The robot needs feet near its middle. There are eight, two to a module, 80 a year, one on each outer face of a module's frame.

Heights are from the actuator's axis, x from the frame's outer end, positive outward. The floor is at -7.5 mm. The frame's wall is flat, and its lower edge is at about -4.1 mm here. Below -3.4 mm there is solid wall to fasten to, between x = -8.0 and -7.35.

Size a single leg for the worst landing: 1250 mg at ten times its weight, straight down on one foot, 0.12 N. The same piece should serve left and right faces. It lives indoors, close to high-voltage wires, so it mustn't conduct.

One foot must carry 0.12 N without folding, and the thin direction of the sheet decides that. The leg is 0.42 mm wide in 0.16 mm phenolic laminate, with 3.4 mm standing free below the wall. As a post fixed at the top only, it buckles at π² × 8000 × 1.43e-4 / (4 × 3.4²) = 0.24 N, twice the load.

It is 4.2 mm long and starts at -3.3 mm, which leaves a lap of about 0.8 mm on the wall for glue. Being flat, it can be glued on by either side, so it fits both faces.

The foot is raked 0.2 mm toward the robot's centre. A spur, 0.3 mm wide, branches off inward and ends above the floor, with a 0.08 mm radius in the corner below it. The outline is laser-cut in one pass.

The part in FreeCAD (millimetres):

```python
"""Inner leg. Its origin is the middle of its top end, which sits at x = -7.6 and height -3.3 on the frame; x points outward, y up."""

import FreeCAD as App
import Part
from FreeCAD import Vector

PLATE = 0.16
CORNER = 0.08  # the beam's radius in inside corners
AXIS_Z = 7.5
INNER_LEG_AT, INNER_LEG_W, INNER_LEG_RAKE = (-7.6, -3.3), 0.42, 0.2
SPUR_DROP, SPUR_L, SPUR_W, SPUR_LEAN = 0.55, 1.65, 0.3, 36

length, half = AXIS_Z + INNER_LEG_AT[1], INNER_LEG_W / 2
outline = Part.makePolygon([
    Vector(half, 0, 0),
    Vector(-half, 0, 0),
    Vector(-half - INNER_LEG_RAKE, -length, 0),
    Vector(half - INNER_LEG_RAKE, -length, 0),
    Vector(half, 0, 0),
])
leg = Part.Face(outline).extrude(Vector(0, 0, PLATE))

spur = Part.makeBox(SPUR_L, SPUR_W, PLATE, Vector(0, -SPUR_W / 2, 0))
spur.Placement = App.Placement(Vector(0, -SPUR_DROP, 0), App.Rotation(Vector(0, 0, 1), -90 - SPUR_LEAN))

part = leg.fuse(spur).removeSplitter()

# the inside corner under the spur
under_spur = Vector(-half, -2 * SPUR_DROP, PLATE / 2)
upright = [e for e in part.Edges if e.BoundBox.ZLength > PLATE / 2]
corner = min(upright, key=lambda e: e.CenterOfMass.distanceToPoint(under_spur))

result = part.makeFillet(CORNER, [corner])
Part.show(result)
```
